This piece fixes the right side of a robot's front base cover to a steel deck, and supports the rear shell and hatch where they meet; x runs outward from the robot's middle, y rearward from the seam between front cover and rear shell, and z up from the deck. The 4.8 mm deck has M4 threads at x = 234, y = 12 and 30, reachable only from behind the seam; the 3 mm ABS covers have their inside at about x = 263 at deck level and curve in to their edge round the torso at x = 199.5, about 178 mm up, the hatch's front seam is at y = 58, and a drain channel reaches x = 228 and z = 99. A leaning hand puts 100 N on the hatch's edge, the rear shell must come off without this piece, and the yearly need is 120.

Three jobs meet on a doubly curved skin: hold the front cover, offer screws behind its seam, and prop up another seam. Printing PA12 from powder follows the skin exactly, and 120 a year would not pay for a mould.

A web ahead of the seam is bonded to the front cover. The foot runs back under the seam to both screws. It is 15.5 mm thick, so an M4 × 20 screw gets 4.5 mm of thread in the deck.

From the foot a rib rises behind the hatch's seam. It is 24 mm wide, 12 mm to each side, so it carries both covers; neither is bonded to it. Its back stays at x = 232, clear of the drain channel, until it leans inward above it and ends 0.8 mm short of the covers' edge.

The rib is hollowed to a channel with 4 mm walls. At the knee, 100 N on a 40 mm lever gives about 15 MPa in its two flanges, some 14 mm deep.

The model, in CadQuery:

```python
"""Right cover block. Here z = 0 is the floor; the deck's top, from which the brief measures, is at UPPER_DECK_Z = 239.52."""

import math
import cadquery as cq

WALL = 3
BOND = 0.2  # bond line between cut edges
SEAM = 0.8  # gap between shells
SEAT_T = 4
BASE_X, BASE_Y = 268, 273  # half width and half depth of the base at z = SONAR_Z
BASE_CROWN, BASE_CORNER = 600, 185
BASE_DRAFT = 1.5
DOME = [  # height at the side, rise toward the rear, half width, reach to the front, reach to the rear, swell of the front corners
    (185, 0, 267.2, 272.2, 272.2, 0), (223, 0, 266.2, 271.2, 271.2, 0), (262, 0.05, 265, 269.5, 266, 0), (302, 0.11, 262, 264, 244, 0.01), (342, 0.18, 255, 253, 204, 0.03),
    (378, 0.26, 243, 236, 156, 0.06), (405, 0.32, 223, 211, 116, 0.12), (415, 0.37, 191, 179, 84, 0.13), (418, 0.4, 152, 142, 52, 0.12), (419, 0.41, 112, 104, 22, 0.11)]
DOME_LEVEL = 60  # behind y = 0 the rise dies away over this length
HATCH_Y = 58
OPENING_TOP = 438
SONAR_Z = 155
TORSO_X = 199.5
T48 = 4.76
CLEAR = {2.5: 2.9, 3: 3.4, 4: 4.5, 5: 5.5, 6: 6.6, 8: 9}  # ISO 273 clearance holes
PLATE_Z = 25
LONG_POST = 155
SHORT_POST = 50
LIDAR_DECK_Z = PLATE_Z + LONG_POST + T48
UPPER_DECK_Z = LIDAR_DECK_Z + SHORT_POST + T48
COVER_SCREW_X, COVER_SCREW_Y, COVER_FOOT = 234, (12, 30), 15.5
HATCH_RIB = (24, 232, 356, 402)  # on each cover block, behind the hatch's front seam: width, x of its back beside the gutter, z of its knee and under its tip


def tan(degrees):
    return math.tan(math.radians(degrees))


def faired(rows):
    """Twice as many rows, on the smooth curve that the given ones control."""
    out = [rows[0]]
    for a, b, c in zip(rows, rows[1:], [*rows[2:], None]):
        out.append([(p + q) / 2 for p, q in zip(a, b)])
        out.append([(p + 6 * q + r) / 8 for p, q, r in zip(a, b, c)] if c else b)
    return out


def normal(rings, i, j):
    """The outward normal of a lofted skin at point j of ring i."""
    def tangent(a, b, c):
        return (b - a) * (c - b).Length ** 2 + (c - b) * (b - a).Length ** 2 if a is not b and b is not c else c - a
    here = rings[i]
    around = tangent(here[j - 1], here[j], here[(j + 1) % len(here)])
    along = tangent(rings[max(i - 1, 0)][j], here[j], rings[min(i + 1, len(rings) - 1)][j])
    return around.cross(along).normalized()


def skin(rings, wall=0):
    """A smooth solid lofted through rings of points; with a wall, the room inside that wall."""
    wires = []
    for i, points in enumerate(rings):
        moves = [normal(rings, i, j) * -wall for j in range(len(points))]
        if i in (0, len(rings) - 1):  # the ends stay flat
            axis = (points[len(points) // 3] - points[0]).cross(points[-len(points) // 3] - points[0]).normalized()
            mean = sum(m.dot(axis) for m in moves) / len(moves)
            moves = [m + axis * (mean - m.dot(axis)) for m in moves]
        edge = cq.Edge.makeSpline([p + m for p, m in zip(points, moves)], periodic=True, parameters=[float(k) for k in range(len(points) + 1)])
        wires.append(cq.Wire.assembleEdges([edge]))
    return cq.Solid.makeLoft(wires)


def base_plan():
    """40 evenly spaced points on the base's outline, from the middle of the rear toward -x: four crowned sides and four corner arcs."""
    side, end = cq.Vector(BASE_X - BASE_CROWN, 0, 0), cq.Vector(0, BASE_Y - BASE_CROWN, 0)
    half = (end - side) * 0.5
    corner = side + half + cq.Vector(-half.y, half.x, 0).normalized() * math.sqrt((BASE_CROWN - BASE_CORNER) ** 2 - half.Length ** 2)
    a = math.atan2(corner.y - side.y, corner.x - side.x)
    b = math.atan2(corner.y - end.y, corner.x - end.x)
    arcs = [(side, BASE_CROWN, 0, a), (corner, BASE_CORNER, a, b), (end, BASE_CROWN, b, math.pi / 2)]
    length = sum(r * (stop - start) for _, r, start, stop in arcs)

    quarter = []  # from +x to +y
    for k in range(11):
        way = length * k / 10
        for centre, r, start, stop in arcs:
            if way <= r * (stop - start) or centre is end:
                angle = start + way / r
                quarter.append((centre.x + r * math.cos(angle), centre.y + r * math.sin(angle)))
                break
            way -= r * (stop - start)
    return (
        [(-x, y) for x, y in quarter[:0:-1]]
        + [(-x, -y) for x, y in quarter[:-1]]
        + [(x, -y) for x, y in quarter[:0:-1]]
        + quarter[:-1]
    )


def base_rings():
    unit = [(x / BASE_X, y / BASE_Y) for x, y in base_plan()]
    walls = [(z, 0, *(size - (z - SONAR_Z) * tan(BASE_DRAFT) for size in (BASE_X, BASE_Y, BASE_Y)), 0) for z in range(45, 180, 20)]
    rings = []
    for z, rise, half, front, rear, full in walls + faired(DOME):
        flat = [cq.Vector(half * u, rear * v, 0) if v > 0 else cq.Vector(half * u, front * v, 0) * (1 + full * (1.7 * u * v) ** 2) for u, v in unit]
        rings.append([cq.Vector(at.x, at.y, z + rise * (at.y if at.y < 0 or z == DOME[-1][0] else DOME_LEVEL * math.tanh(at.y / DOME_LEVEL))) for at in flat])
    return rings


def base_body(wall=0):
    return cq.Workplane(obj=skin(base_rings(), wall))


COVER_SCREWS = [(COVER_SCREW_X, y) for y in COVER_SCREW_Y]


def make_right_cover_block():
    """Bonded inside the base cover; its foot reaches behind the seam, where a driver gets at it, and bears a rib, up to 0.8 inside rear shell and hatch, on which they settle when pressed."""
    x, z, tip, (wide, back, knee, top) = COVER_SCREW_X, UPPER_DECK_Z, TORSO_X + SEAM, HATCH_RIB
    room = base_body(WALL)

    front = (
        cq.Workplane("XZ", origin=(0, -4, 0))
        .polyline([(x - 9, z), (BASE_X, z), (BASE_X, z + 44), (x + 16, z + 44), (x - 9, z + 10)])
        .close()
        .extrude(32)
        .edges("|Y and (not >X) and (not <Z)")
        .fillet(3)
    )
    foot = cq.Workplane("XY").box(BASE_X - x + 9, HATCH_Y + wide / 2 + 10, COVER_FOOT, centered=False).translate((x - 9, -10, z))
    rib = (
        cq.Workplane("XZ", origin=(0, HATCH_Y, 0))
        .polyline([(back, z), (BASE_X, z), (BASE_X, OPENING_TOP), (tip, OPENING_TOP), (tip, top), (back, knee)])
        .close()
        .extrude(wide / 2, both=True)
        .edges(cq.selectors.NearestToPointSelector((tip, HATCH_Y, top)))
        .fillet(2)
        .edges(cq.selectors.NearestToPointSelector((back, HATCH_Y, knee)))
        .fillet(60)
    )
    pocket = (
        cq.Workplane("XY", origin=(back, HATCH_Y, z + COVER_FOOT))
        .rect(BASE_X, wide - 2 * SEAT_T)
        .extrude(OPENING_TOP - z)
    )
    screws = (
        cq.Workplane("XY", origin=(0, 0, z - 1))
        .pushPoints(COVER_SCREWS)
        .circle(CLEAR[4] / 2)
        .extrude(COVER_FOOT + 2)
    )
    return (
        front.union(foot)
        .union(rib)
        .intersect(room.translate((-BOND / 2, 0, -SEAM)))
        .cut(room.translate((-SEAT_T, 0, -SEAT_T)).intersect(pocket))
        .cut(screws)
    )


result = make_right_cover_block()
```
